A toy vacuum's motor must stand upright, shaft down, over its fan. Heights are from the lower shelf's top, x from the motor's axis, in mm.
- Motor: can 20 across its round sides, 15 across its flats, 25 long. Its front face is at height 13.8.
- Fan on the shaft: 42 across, its back at height 9.4. Keep 1 clear.
- Upper shelf: underside at 25.5, with an opening 42 wide and 34 deep centred on the axis.
- Both shelves have slots, 8.3 × 2.2, at x ±27.5, in a plane 7 ahead of the axis. The screws are 2 × 6.
- Loads: 2.5 mN·m when stalled, 0.1 N suction downward, and the motor's 18 g.
- A child fits the motor with a screwdriver and scissors, and may need to replace it.
- 20,000 kits a year, one in each.

One upright plate of 2 mm plywood can straddle the fan and join both shelves, so I cut it by laser.

Its legs are 10 mm wide and 45 mm apart. In this plane the fan reaches 20.1 mm from the middle, so 2.4 mm stays free on each side. The bar over the fan is 3.2 mm high and clears its back by 1.2 mm. The motor stands on that bar.

The window above is 16 × 25.3 mm. A 20 mm can sinks into a 16 mm opening until its axis is 6 mm behind the plate, held on two edges as in a vee. Two cable ties through pairs of holes pull it in, and scissors free it again. The stall torque asks for only 2.5 ÷ 10 = 0.25 N of friction at the can's surface.

From the upper shelf's underside upward the plate is only 28 mm wide, to pass the shelf's opening. Slit tabs on the legs, up and down, take the screws.

The part in CadQuery (millimetres):

```python
"""Motor cradle. Flat: y up from the table, with the lower shelf's top at y = 27. It bridges the fan and is screwed to both shelves; two cable ties draw the 130 motor into its window."""

import math
import cadquery as cq

T = 2
CORNER_R = 2.5
TAB = 8
TAB_UNDER = 0.3            # the tab ends under the face, so that the head clamps the thinnest sheet too
TAB_LEAD = 0.6             # its corners are cut off, to find the slot
SLIT_W, SLIT_ROOM = 1.3, 0.6
LONG = 6
WHEEL_R = 15.5
AXLE_Z = WHEEL_R
FLOOR_Z = AXLE_Z - 6.5     # upper face
DECK_Z = FLOOR_Z + 43.5    # lower face of the upper shelf
MOTOR_D = 20
MOTOR_L = 25
SHELF_Z = FLOOR_Z + 16     # lower face of the lower shelf
FAN_GAP = 1.2
DISC_T = 1.2
VANE_H = 7
CRADLE_BAR, CRADLE_NECK = 3.2, 28
FAN_Z = SHELF_Z + T + FAN_GAP + VANE_H
MOTOR_Z = FAN_Z + DISC_T + FAN_GAP + CRADLE_BAR             # front face of the can
CRADLE_IN, MOTOR_PLAY = 6, 0.3                              # from the motor's axis; the can's rounds lie in the window as in a vee
ARCH_W, LEG_W = 45, 10
LEG_X = (ARCH_W + LEG_W) / 2
TIE_W = 2.5
TIE_T = 1
TIE_PLAY = 0.6
TIE_Z = (MOTOR_Z + 4.5, MOTOR_Z + 17)                       # both on the steel can


def tab(body, x, y, way, length=TAB, screw=LONG, through=T):
    """The body with a tab on its edge at x, y, pointing the way given in degrees, slit for its screw."""
    plane = cq.Workplane("XY", origin=(x, y, 0)).transformed(rotate=(0, 0, way)).plane
    tip, half = through - TAB_UNDER, length / 2
    tongue = (
        cq.Workplane(plane)
        .polyline([(0, -half), (tip - TAB_LEAD, -half), (tip, TAB_LEAD - half), (tip, half - TAB_LEAD), (tip - TAB_LEAD, half), (0, half)])
        .close()
        .extrude(T)
    )
    slit = (
        cq.Workplane(plane)
        .center(through - (screw + SLIT_ROOM) / 2, 0)
        .rect(screw + SLIT_ROOM, SLIT_W)
        .extrude(T)
    )
    return body.union(tongue).cut(slit)


def both(x, y):
    return [(-x, y), (x, y)]


foot, top = SHELF_Z + T, MOTOR_Z + MOTOR_L + CRADLE_BAR
half = [(ARCH_W / 2, MOTOR_Z - CRADLE_BAR), (ARCH_W / 2, foot), (ARCH_W / 2 + LEG_W, foot), (ARCH_W / 2 + LEG_W, DECK_Z),
        (CRADLE_NECK / 2, DECK_Z), (CRADLE_NECK / 2, top)]
chord = 2 * math.sqrt((MOTOR_D / 2) ** 2 - CRADLE_IN ** 2)

part = (
    cq.Workplane("XY")
    .polyline(half + [(-x, y) for x, y in reversed(half)])
    .close()
    .extrude(T)
    .edges("|Z")
    .edges(">Y")
    .fillet(CORNER_R)
)
for x in (-LEG_X, LEG_X):
    part = tab(part, x, foot, -90)
    part = tab(part, x, DECK_Z, 90)

window = (
    cq.Workplane("XY")
    .center(0, MOTOR_Z + (MOTOR_L + MOTOR_PLAY) / 2)
    .rect(chord, MOTOR_L + MOTOR_PLAY)
    .extrude(T)
)
ties = (
    cq.Workplane("XY")
    .pushPoints([place for z in TIE_Z for place in both((MOTOR_D + TIE_T + TIE_PLAY) / 2, z)])
    .rect(TIE_T + TIE_PLAY, TIE_W + TIE_PLAY)
    .extrude(T)
)

result = part.cut(window).cut(ties)
```
